Small servo motors in a robot's arm are held to their castings by a plate, which must let a motor shift 2 mm either way to tighten its belt. Measured from the motor's axis, the casting offers four M4 threads on a rectangle 78 mm roughly along the belt and 28 mm across. The motor is 60 mm square, with a 50 mm pilot 8 mm high and four 5.5 mm holes on a 70 mm circle at 45 degrees; its screws come from the motor's side. At peak torque the belt pulls with about 150 N. The seat of a motor with a belt leaves room for 98 × 66 mm; at the motor without one, a wall stands 31.5 mm from the motor's axis, along one long side of the plate. Each robot has three such motors, two of them with belts, which makes 6,000 plates a year.

The motor's screws enter from behind its flange, so the plate itself has to hold their threads. That asks for steel: 5 mm of S235 gives an M5 screw one diameter of thread, where aluminium would want more. Everything else is an outline, so it is laser cut, tapped in a jig, tumbled and zinc plated.

The plate measures 92 × 62 mm. Its 50.4 mm hole clears the motor's pilot by 0.2 mm all round. The four outer holes are slots, 4.5 mm wide with 4 mm between end centres, which gives the 2 mm each way along the belt. They lie 39 mm from the axis and the motor's side at 30, so the casting has room for the M4 threads beside the motor.

CAD program (CadQuery, mm):

```python
"""Motor plate."""

import cadquery as cq

CLEAR = {3: 3.4, 4: 4.5, 5: 5.5, 6: 6.6, 8: 9, 10: 11, 12: 13.5, 16: 18}

WRIST_MOTOR = {"pilot_d": 50, "pcd": 70, "m": 5}

MOTOR_PLATE, MOTOR_PLATE_T, MOTOR_PLATE_SCREWS = (92, 62), 5, (78, 28)


def motor_plate_shape():
    """Its slots let a belt be tightened by 2 mm each way."""
    return (
        cq.Workplane("XY")
        .box(*MOTOR_PLATE, MOTOR_PLATE_T, centered=(True, True, False))
        .edges("|Z")
        .fillet(14)
        .faces(">Z")
        .workplane(origin=(0, 0, MOTOR_PLATE_T))
        .hole(WRIST_MOTOR["pilot_d"] + 2 * 0.2)
        .faces(">Z")
        .workplane(origin=(0, 0, MOTOR_PLATE_T))
        .rarray(*MOTOR_PLATE_SCREWS, 2, 2)
        .slot2D(4 + CLEAR[4], CLEAR[4])
        .cutThruAll()
    )


def make_motor_plate():
    # motor screws
    return (
        motor_plate_shape()
        .faces(">Z")
        .workplane(origin=(0, 0, MOTOR_PLATE_T))
        .polarArray(WRIST_MOTOR["pcd"] / 2, 45, 360, 4)
        .hole(WRIST_MOTOR["m"])
    )


result = make_motor_plate()
```
